Rear cross member of a tracked mower's frame; 150 a year, outdoors. Datum: x from the centreline, z above ground, y forward from its rear face.

- Side rails, 40 × 40 tube at x ±440, top z 373, sawn to suit. Motor plates join at x ±460.
- Motor guards: M6 at x ±215 and ±395, y 30, into top (z 373) and underside (z 209).
- Electrical box: M6 rivet nuts, x ±160, y 32, on top.
- Track driver in front: M8 at x ±70, z 323; M6 at ±130, z 238. Lamp: M6 at ±75, z 272.
- Blade driver in front, needs cooling: M6 at x −402 and −248, z 234 and 344.
- Motor leads with 28 mm plugs pass at x ±220, z 281 to 295; a lamp lead with a 20 mm plug at x 120, z 258.
- A stalled track pulls 2,070 N fore or aft at x ±546.

Everything here bolts to a face at the back, a face on top or a face underneath, so one folded channel gives all three: 164 mm high, 50 mm deep, 920 mm long. It is laser-cut from 3.42 mm S235 and folded twice; the holes for press-in and rivet nuts are drilled.

The top flange and the upper bend are notched 41 mm wide at each end, so the rails run in and butt against the web. Windows of 60 × 36 mm let the 28 mm plugs through, and a 50 mm port takes the lamp lead; the pattern is mirrored, so the second port stays free. The web is also the blade driver's heat sink.

The stalled pull acts 106 mm outside the rail: 2,070 × 0.106 = 219 N m. At the worst section, the inner edge of the notch, only the web and the lower flange remain, with a modulus of about 2,500 mm³. That gives about 90 MPa, against a yield of 235.

The part in CadQuery (millimetres):

```python
"""Rear channel. Its rear face lies at y = -520 here, so the brief's y 30 is -490; x and z are the brief's."""

import cadquery as cq

SIDES = (-1, 1)  # left, right
CLEAR = {3: 3.4, 4: 4.5, 5: 5.5, 6: 6.6, 8: 9, 10: 11, 16: 17}  # clearance holes; tapped holes are drawn at the thread's size
CHANNEL_T = 3.42
BEND_R = 4
TUBE = 40
RAIL_X = 440
FRAME_TOP = 373
RAIL_OUT = RAIL_X + TUBE / 2
REAR_Y = -520
FIXING_X = 160
RIVET_NUT_HOLE = 9
GUARD_NUT_HOLE = 8.7
CHANNEL_FOOT, CHANNEL_FLANGE = 209, 50
PORT_X, PORT_Z, PORT_D = 120, 275, 50
WINDOW_X, WINDOW_Z, WINDOW_W, WINDOW_H = 201, 288, 60, 36
DRIVER_BOLT, LAMP_BOLT, FOOT_BOLT = (70, 323), (75, 272), (130, 238)  # x, z
BLADE_DRIVER_AT = (-325, 289)
BLADE_DRIVER_SCREWS = (77, 55)
GUARD_SCREW_XS, GUARD_SCREW_Y = (215, 395), -490
MOUNT_Y = -488

BLADE_DRIVER_HOLES = [
    (BLADE_DRIVER_AT[0] + s * BLADE_DRIVER_SCREWS[0], BLADE_DRIVER_AT[1] + t * BLADE_DRIVER_SCREWS[1])
    for s in SIDES
    for t in SIDES
]
MOUNTS = [(s * FIXING_X, MOUNT_Y) for s in SIDES]

rear = cq.Workplane("XZ", origin=(0, REAR_Y, 0))
top = cq.Workplane("XY", origin=(0, 0, FRAME_TOP))

height = FRAME_TOP - CHANNEL_FOOT
inside = (
    cq.Workplane("XY")
    .box(2 * RAIL_OUT + 2, CHANNEL_FLANGE, height - 2 * CHANNEL_T, centered=(True, False, False))
    .edges("|X and <Y")
    .fillet(BEND_R)
    .translate((0, REAR_Y + CHANNEL_T, CHANNEL_FOOT + CHANNEL_T))
)
channel = (
    cq.Workplane("XY")
    .box(2 * RAIL_OUT, CHANNEL_FLANGE, height, centered=(True, False, False))
    .edges("|X and <Y")
    .fillet(BEND_R + CHANNEL_T)
    .translate((0, REAR_Y, CHANNEL_FOOT))
    .cut(inside)
)

notches = (
    cq.Workplane("XY")
    .pushPoints([(s * RAIL_X, REAR_Y) for s in SIDES])
    .box(TUBE + 2, 3 * CHANNEL_FLANGE, 2 * (BEND_R + CHANNEL_T + 2))
    .translate((0, 0, FRAME_TOP))
)
channel = channel.cut(notches)  # the rails run in here

windows = (
    rear.pushPoints([(s * WINDOW_X, WINDOW_Z) for s in SIDES])
    .rect(WINDOW_W, WINDOW_H)
    .extrude(-CHANNEL_T)
    .edges("|Y")
    .fillet(4)
)
channel = channel.cut(windows)

for (x, z), d in (((PORT_X, PORT_Z), PORT_D), (DRIVER_BOLT, CLEAR[8]), (LAMP_BOLT, CLEAR[6]), (FOOT_BOLT, CLEAR[6])):
    channel = (
        channel.copyWorkplane(rear)
        .pushPoints([(s * x, z) for s in SIDES])
        .circle(d / 2)
        .cutBlind(-CHANNEL_T)
    )

channel = (
    channel.copyWorkplane(top)
    .pushPoints([(s * x, GUARD_SCREW_Y) for s in SIDES for x in GUARD_SCREW_XS])
    .hole(GUARD_NUT_HOLE)
    .copyWorkplane(rear)
    .pushPoints(BLADE_DRIVER_HOLES)
    .hole(GUARD_NUT_HOLE, CHANNEL_T)
    .copyWorkplane(top)
    .pushPoints(MOUNTS)
    .hole(RIVET_NUT_HOLE, 2 * CHANNEL_T)
)

result = channel
```
